Four levers close the blades of a rotating cable-stripping head. A cone on a sliding tube spreads their tails. Positions are from the plane of the rollers' centres with the blades open.

- Rollers: 16 mm across, 5 mm wide, centres 36.4 mm from the axis; they must rise to 53.9 mm while the tube moves 34 mm forward. Their levers pivot 126 mm ahead, 58 mm from the axis.
- Tube: 20 mm across; a circlip on it, its front face 52 mm behind the datum, takes the thrust behind the cone, up to 724 N.
- Turning: a fixed 8 mm pin, parallel to the axis, 34 mm from it and midway between two rollers, drives the cone, which slides along it.
- Ahead on the tube: a spring, 28 mm outside, whose rear end must seat 36 mm behind the datum, and a ring 47 mm across that can be pushed to 24 mm behind it.
- Room: a 98 mm bore, closed 56 mm behind the datum.
- 1000 rpm; 150 pieces a year.

The flank's angle follows from the levers. The rollers rise 17.5 mm and swing back 1.8 mm as they do, so the cone passes 35.8 mm under them: 17.5/35.8 gives 26 degrees. The flank is 41 mm long and grows from 55 to 95 mm across, which leaves 1.5 mm to the bore around it.

If the full thrust reaches the rollers, each presses with 724 N / (4 x sin 26°) = 413 N. A straight roller touches a cone at little more than a point, so the flank must be hard. I turn the cone from 16MnCr5, case-harden it and grind flank and bore. The hub stays soft for its M5 set screw.

The front is hollow. A 50 mm recess, 24 mm deep, takes the ring, and a 29 mm one behind it seats the spring at 36 mm. That leaves 16 mm of bore on the tube.

An 8.2 mm slot, open along the cone's length, slides on the drive pin.

The model, in CadQuery:

```python
"""Blade cone."""

import math
import cadquery as cq

ROOT_R = 0.8  # corners of the drive slot's floor
CONE_S, CONE_L, CONE_HUB, CONE_R, CONE_ANGLE = 324, 41, 52, 27.5, 26
CONE_HUB_R, CONE_SCREW, CONE_RECESS_R, CONE_RECESS = 20, 47, 25, 24
WEDGE_SPRING_S1 = 360
WEDGE_SPRING_R = 14.5
DRIVE_SLOT_W = 8.2
DRIVE_SLOT_R = 29.5
TUBE_D = 20

wide, floor = CONE_R + CONE_L * math.tan(math.radians(CONE_ANGLE)), WEDGE_SPRING_S1 - CONE_S

cone = (
    cq.Workplane("XZ")
    .moveTo(CONE_RECESS_R, 0)
    .lineTo(CONE_R, 0)
    .lineTo(wide, CONE_L)
    .lineTo(wide, CONE_L + 1)
    .lineTo(CONE_HUB_R + 1, CONE_L + 1)
    .tangentArcPoint((-1, 1))
    .lineTo(CONE_HUB_R, CONE_HUB)
    .lineTo(TUBE_D / 2, CONE_HUB)
    .lineTo(TUBE_D / 2, floor)
    .lineTo(WEDGE_SPRING_R - 0.5, floor)
    .tangentArcPoint((0.5, -0.5))
    .lineTo(WEDGE_SPRING_R, CONE_RECESS)
    .lineTo(CONE_RECESS_R - 1, CONE_RECESS)
    .tangentArcPoint((1, -1))
    .close()
    .revolve(360, (0, 0), (0, 1))
)

# slides along the drive pin
drive_slot = (
    cq.Workplane("YZ", origin=(DRIVE_SLOT_R, 0, CONE_HUB / 2))
    .rect(DRIVE_SLOT_W, CONE_HUB)
    .extrude(wide + 1 - DRIVE_SLOT_R)
    .faces("<X")
    .edges()
    .fillet(ROOT_R)
)
screw_hole = cq.Workplane("YZ", origin=(0, 0, CONE_SCREW)).circle(5 / 2).extrude(CONE_HUB_R)

result = cone.cut(drive_slot).cut(screw_hole)
```
